One a year: the upright along which a rover's drill head travels. Heights are from its lower end.

Two saddles hold it from behind at 588 and 777 mm. Each has a 31.8 mm wide channel and M4 screws from both sides, 17 mm above and below its middle and 4.9 mm behind the column's centreline. A 15 mm profile rail screws to the front with M3 at 40 mm pitch. Its two carriages are 42 mm long, 50 mm apart, and travel 1,070 mm; a 9 mm long stop with two M3 screws, 22 mm apart, goes beyond each end. A motor plate fits the right side with M4 screws at 15 and 70 mm. A 25.55 mm square plug closes the top: one M4 screw from the left, 10 mm down. A cable bracket is welded left at 824 mm.

The drill acts 95 mm in front, normally with 100 N, 400 N at worst. Dust and sun throughout.

The saddles' channels call for a 31.75 mm square tube, and a standard 6061 tube needs only sawing and a drill jig. It is anodised once the bracket is welded on, against wear from grit.

Saddles and plug must be fitted to the tube, though. Extruded tube can be 0.2 mm or more over size, and the channels leave only 0.05 mm. Its standard wall is 3.18 mm, not the 3 mm drawn and reckoned with below, so it is 25.4 mm inside and the plug is 0.15 mm too wide. Measure the anodised tube, then mill the channels 0.05 mm wider than it and the plug 0.2 mm narrower than its inside.

Travel, carriages and stops add up to 1,070 + 92 + 18 = 1,180 mm. A length of 1,194 mm leaves 7 mm beyond each stop.

The wall is 3 mm, so the rail's M3 screws get six threads directly in it. The M4 joints would have too few, so they use countersunk holes for blind rivet nuts, which sit flush under the saddles and motor plate. The plug's screw has a clearance hole.

At 400 N the offset drill bends the column with 38 N m, or 13 MPa. Stiffness matters more: with the head 486 mm below the lower saddle, 100 N moves it about 0.34 mm, even without counting the steel rail.

CAD program (build123d, mm):

```python
"""Feed column. It stands on z = 0 with its front toward -y; FEED_SPAN, SADDLE_Z and HEAD_Z are heights above the ground."""

from build123d import *

THICK_WALL = 3
CLEAR = {3: 3.4, 4: 4.5, 5: 5.5, 6: 6.6, 8: 9}
RIVET_NUTS = {4: (6, 10, 4.5), 5: (7, 12, 5.5)}  # hole, length, length of thread
LEAD_IN = 0.5
HEAD_Z = 1540
FEED_LIFT, FEED_TRAVEL = 60, 1010  # the head's ways up and down from HEAD_Z
COLUMN = 31.75
COLUMN_PLUG_L = 20
FEED_SPAN = (428, 1622)
RAIL_MARGIN = 6
RAIL_PITCH = 40
CARRIAGE_L = 42
RAIL_STOP, RAIL_STOP_SCREW = (31, 13, 9), 11
DRUM_BELOW = 25
GUIDE_Z = 964
GUIDE_SCREW = (5, 14)
STAGE_SCREWS = (40, 95)
SADDLE_Z = (1205, 1016)
SADDLE_SCREW_Z = 17
HEAD_CARRIAGES = (-65, -15)
TOP = (Align.CENTER, Align.CENTER, Align.MAX)
X, Y, Z = Vector(1, 0, 0), Vector(0, 1, 0), Vector(0, 0, 1)


def at(point, normal=Z, across=None):
    """A place whose z is the normal of a face."""
    return Plane(point, x_dir=across, z_dir=normal).location


def tube(w, h, wall, plane=Plane.XY):
    with BuildSketch(plane) as sketch:
        Rectangle(w, h)
        Rectangle(w - 2 * wall, h - 2 * wall, mode=Mode.SUBTRACT)
    return sketch.sketch


def drill(d, depth, places):
    with Locations(*places):
        Cylinder(d / 2, depth, align=TOP, mode=Mode.SUBTRACT)


def seat(d, depth, places):
    """A fitted bore with its lead-in."""
    drill(d, depth, places)
    with Locations(*places):
        Cone(d / 2, d / 2 + LEAD_IN, LEAD_IN, align=TOP, mode=Mode.SUBTRACT)


def rivet_holes(m, wall, places):
    """Countersunk for flush rivet nuts."""
    seat(RIVET_NUTS[m][0], wall, places)


def rail_screws(span):
    length = span[1] - span[0]
    count = int((length - 8 * RAIL_MARGIN) // RAIL_PITCH) + 1
    return [length / 2 + (k - (count - 1) / 2) * RAIL_PITCH for k in range(count)]


SADDLE_SCREW_Y = COLUMN / 2 - 11


def guide_screws(x, z):
    return [at((x, GUIDE_SCREW[0], z + side * GUIDE_SCREW[1]), X) for side in (1, -1)]


def column_nuts(span):
    """Rivet nuts for the motor plate and the saddles; guide_screws serves another column."""
    saddles = [at((side * COLUMN / 2, SADDLE_SCREW_Y, z + dz - span[0]), X * side) for z in SADDLE_Z for dz in (-SADDLE_SCREW_Z, SADDLE_SCREW_Z) for side in (1, -1)]
    return [at((COLUMN / 2, 0, z - DRUM_BELOW), X) for z in STAGE_SCREWS] + (saddles if span is FEED_SPAN else guide_screws(COLUMN / 2, GUIDE_Z - span[0]))


def stop_heights(carriages, reach):
    """The middles of the two stops that end a slide's range."""
    return [max(carriages) - reach[0] + (CARRIAGE_L + RAIL_STOP[2]) / 2, min(carriages) - reach[1] - (CARRIAGE_L + RAIL_STOP[2]) / 2]


def stop_screws(y, heights):
    return [at((side * RAIL_STOP_SCREW, y, z), -Y) for z in heights for side in (1, -1)]


FEED_SLIDE = ([HEAD_Z + z for z in HEAD_CARRIAGES], (-FEED_LIFT, FEED_TRAVEL))
span = FEED_SPAN
slide = FEED_SLIDE

length = span[1] - span[0]
with BuildPart() as bar:
    extrude(tube(COLUMN, COLUMN, THICK_WALL), length)
    drill(3, THICK_WALL, [at((0, -COLUMN / 2, z), -Y) for z in rail_screws(span)] + stop_screws(-COLUMN / 2, [z - span[0] for z in stop_heights(*slide)]))
    rivet_holes(4, THICK_WALL, column_nuts(span))
    drill(CLEAR[4], THICK_WALL, [at((-COLUMN / 2, 0, length - COLUMN_PLUG_L / 2), -X)])

result = bar.part
```
